The rigid end of a flexible busbar length needs a casing, open to the front, that also carries earth fault current. Datum: x from the joint plane, y backward from the mid-plane, z from the centre line, in mm.

- Mating section: 92 over the sides, front edges at y = -10, back at y = 16.
- Holds a tray 75.6 wide whose back lies at y = 15.2.
- A front strap, out to z = ±41, and a gasket across the full width seat at y = 3.2.
- Spacers 7.2 across at (79, ±34.5) run from y = 3.2 to a strap behind, at y = 16.
- From behind enter: standoffs 4.2 across at (86.5, ±31.5), M4 screws at (100, ±33.5), 2.9 screws at (111, ±42.4) into a moulding in front, and M3 studs at (43.5, 34.2) and (21.5, -34.2).
- Room from x = 2.5 to 118.5. A rubber stopper enters from the front between its end and the next casing's.
- Earth current passes from the straps (x = 73.5 to 91.5) to the M4 screws.
- 5,000 a year.

The casing must be stiff, conduct, and present faces at three depths. One strip of 0.8 mm galvanised steel does this with six bends: a trough for the tray, a step at y = 3.2 for strap and gasket, and a flange each side that gives the 92 mm. A progressive die suits 5,000 a year with this many holes. Paint follows, with the earth faces left bare.

At the M4 screws the section is still about 100 mm² of steel.

The spacers stand 0.1 mm from the trough's wall, so a round hole would end within the corner bend. Each 7.4 mm hole therefore runs out through the bend as a slot.

The M3 studs get 3.8 mm holes, the M4 screws 4.5 and the standoffs 4.7. Each flange's front corner is cut off, 1 mm long and 2.5 deep, to lead the rubber stopper in. The back has a swallowtail cut-out at the joint end.

The part in build123d (millimetres):

```python
"""Left channel. It carries the jointing unit, whose back plate is bolted to it by two keys."""

from build123d import *

HEIGHT, THICK, DEPTH = 92, 20, 27.5     # the mating section is 92 x 27.5; its front edges stand THICK / 2 before the mid-plane
TOP, FRONT = HEIGHT / 2, -THICK / 2
SIDES = (1, -1)
GAP = 0.2
CHANNEL_T, CHANNEL_X = 0.8, (2.5, 118.5)
STEP_Y, TROUGH_Z = 3.2, 39 - CHANNEL_T
FLANGE_LEAD = (1, 2.5)                  # long and deep: the corner of each flange's tip is cut off, to lead the gasket's stopper in
BACK_STRAP_T = 1.5
BACK_Y = FRONT + DEPTH - BACK_STRAP_T   # outside of the trough
FLOOR_Y = BACK_Y - CHANNEL_T
SWALLOW_X, SWALLOW_Z, SWALLOW_R = 23, (22, 35.5), 4         # cut-out in the back: x of its root, and half its width at the root and the tips
KEYS = [(43.5, 1), (21.5, -1)]          # x and side of the keys that set the pole order
WINDOW_Y = 13
BOLT_X = 79
BOLT_Z = 34.5
SPACER_D = 7.2
SPACER_CLEAR = SPACER_D + GAP
STRAP_SCREW = (86.5, 31.5)              # draws the earth strap onto the spacer and the channel's step, at 0.3 N m
STANDOFF_CLEAR = 4.7
EARTH_SCREW = (100, 33.5)
M4_CLEAR = 4.5
HOOD_SCREW = (111, 42.4)                # draws the moulding in front onto the channel's step
ST_CLEAR = 3.2
KEY_Z = 34.2
KEY_CLEAR = 3.8                         # two keys are studs through the left channel: their nuts keep the back plate on it
FAR = 200                               # for cuts that go right through


def mid(span):
    return (span[0] + span[1]) / 2


def size(span):
    return abs(span[1] - span[0])


def about(centre, width):
    return centre - width / 2, centre + width / 2


def signed(side, span):
    return side * span[0], side * span[1]


def facing(y):
    """The plane at depth y as seen from the front: x to the right, z up."""
    return Plane.XZ.offset(-y)


def block(x, y, z, mode=Mode.ADD):
    with Locations((mid(x), mid(y), mid(z))):
        Box(size(x), size(y), size(z), mode=mode)


def rounds(places, d, y=(-FAR, FAR), mode=Mode.SUBTRACT):
    """Holes or pins along y at the places (x, z)."""
    with Locations(*[(x, mid(y), z) for x, z in places]):
        Cylinder(d / 2, size(y), rotation=(90, 0, 0), mode=mode)


def pair(x, z):
    return [(x, side * z) for side in SIDES]


def outline(*half):
    """A polygon that is symmetric about its first axis, from the corners of its upper half, right to left."""
    with BuildSketch() as shape:
        Polygon(*half, *[(u, -v) for u, v in reversed(half) if v], align=None)
    return shape.sketch


def strip(path, thick, radii):
    """The section of a bent strip, from the corners of its middle line and the inner radius of each bend."""
    points = [Vector(p) for p in path]
    ways = [(b - a).normalized() for a, b in zip(points, points[1:])]
    left, right, corners = [], [], []
    for point, before, after, radius in zip(points, [ways[0], *ways], [*ways, ways[-1]], [0, *radii, 0]):
        mitre = Vector(0, 0, 1).cross(before + after) * (thick / 2 / (1 + before.dot(after)))
        left.append(point + mitre)
        right.append(point - mitre)
        if radius:
            inward = mitre if before.cross(after).Z > 0 else -mitre
            corners += [(point + inward, radius), (point - inward, radius + thick)]
    with BuildSketch() as section:
        Polygon(*right, *reversed(left), align=None)
        for corner, radius in corners:
            fillet(section.vertices().sort_by_distance(corner)[0], radius)
    return section.sketch


def both_halves(path, thick, radii):
    """A strip that is symmetric about its first axis, from the path of the upper half, from the middle outward."""
    return strip([(u, -v) for u, v in reversed(path)] + path, thick, radii[::-1] + radii)


def channel_section():
    """Middle line of the upper half, thickness and bend radii: trough, step and flange."""
    half = CHANNEL_T / 2
    path = [(FLOOR_Y + half, TROUGH_Z + half), (STEP_Y + half, TROUGH_Z + half), (STEP_Y + half, TOP - half), (FRONT, TOP - half)]
    return path, CHANNEL_T, [CHANNEL_T] * 3


def spacer_seats(mouth, y=(-FAR, FAR)):
    """A hole for each bolt spacer, which opens outward in a slot as wide as mouth."""
    rounds(pair(BOLT_X, BOLT_Z), SPACER_CLEAR, y)
    for side in SIDES:
        block(about(BOLT_X, mouth), y, signed(side, (BOLT_Z, TOP)), Mode.SUBTRACT)


def channel():
    """Mates with the range's jointing unit (IEC 61439-6): 92 x 27.5 over the back strap."""
    with BuildPart() as steel:
        extrude(Plane.YZ.offset(CHANNEL_X[0]) * both_halves(*channel_section()), amount=size(CHANNEL_X))
        with BuildSketch(facing(BACK_Y)) as swallowtail:
            add(outline((SWALLOW_X, SWALLOW_Z[0]), (CHANNEL_X[0], SWALLOW_Z[1])))
            fillet(swallowtail.vertices().group_by(Axis.X)[-1], SWALLOW_R)
        extrude(amount=CHANNEL_T, mode=Mode.SUBTRACT)
        with BuildSketch(), Locations((CHANNEL_X[0], FRONT)):
            Polygon((0, 0), (FLANGE_LEAD[0], 0), (0, FLANGE_LEAD[1]), align=None)
        extrude(amount=HEIGHT, both=True, mode=Mode.SUBTRACT)
        spacer_seats(SPACER_CLEAR, (WINDOW_Y, FAR))
        rounds(pair(*STRAP_SCREW), STANDOFF_CLEAR)
        rounds(pair(*EARTH_SCREW), M4_CLEAR)
        rounds(pair(*HOOD_SCREW), ST_CLEAR)
    return steel.part


def key_places(end=1):
    return [(end * x, side * KEY_Z) for x, side in KEYS]


with BuildPart() as steel:
    add(channel())
    rounds(key_places(), KEY_CLEAR)

result = steel.part
```
